Depot fitters plug a laptop into the cart through a window in its painted steel side. Please design the cover for that window.

The wall is flat there. Measured from the window's middle, the opening is 96 mm long and 20 mm high, with M4 nuts in the wall 58 mm to either side on the same level. A light slot runs along the wall 21 mm above the middle, and the cover must stay clear of it. The cover may stand out by 5 mm at most, since the cart brushes past door frames. It carries no load beyond such knocks, is opened between hires, and should look like the wall around it. The need is 200 a year.

A flat plate is enough: the wall is flat and nothing pushes on the cover from inside. I cut it by laser from 1.2 mm DC01 and powder coat it, so that it matches the painted steel wall.

At 135 × 30 mm it laps the opening by 5 mm above and below and by 19.5 mm at the ends, where the screws are. Its top edge is 15 mm above the middle, 6 mm short of the light slot.

Two 4.5 mm holes, 116 mm apart, take M4 button-head screws. With their heads the cover stands out 3.4 mm. The corners have a 5 mm radius, and tumbling takes the burr off the edges before coating, as fitters handle it often.

The model, in FreeCAD:

```python
"""Hatch."""

import FreeCAD as App
import Part
from FreeCAD import Vector

CLEAR = {2.5: 2.7, 3: 3.4, 4: 4.5, 5: 5.5, 6: 6.6}  # clearance holes, ISO 273
SHELL_T = 1.2
HATCH_L = 135
HATCH_H = 30
HATCH_PITCH = 116


def panel(middle, width, height, radius, thickness):
    """A plate with round corners."""
    corner = Vector(middle[0] - width / 2, middle[1] - height / 2, 0)
    plate = Part.makeBox(width, height, thickness, corner)
    uprights = [e for e in plate.Edges if e.BoundBox.ZLength > thickness / 2]
    return plate.makeFillet(radius, uprights)


def pierce(shape, places, d, reach=12):
    """Round holes in the shape, at points of its XY plane."""
    holes = [Part.makeCylinder(d / 2, 2 * reach, Vector(x, y, -reach)) for x, y in places]
    return shape.cut(holes)


hatch = panel((0, 0), HATCH_L, HATCH_H, 5, SHELL_T)
hatch = pierce(hatch, [(-HATCH_PITCH / 2, 0), (HATCH_PITCH / 2, 0)], CLEAR[4])

result = hatch
Part.show(result)
```
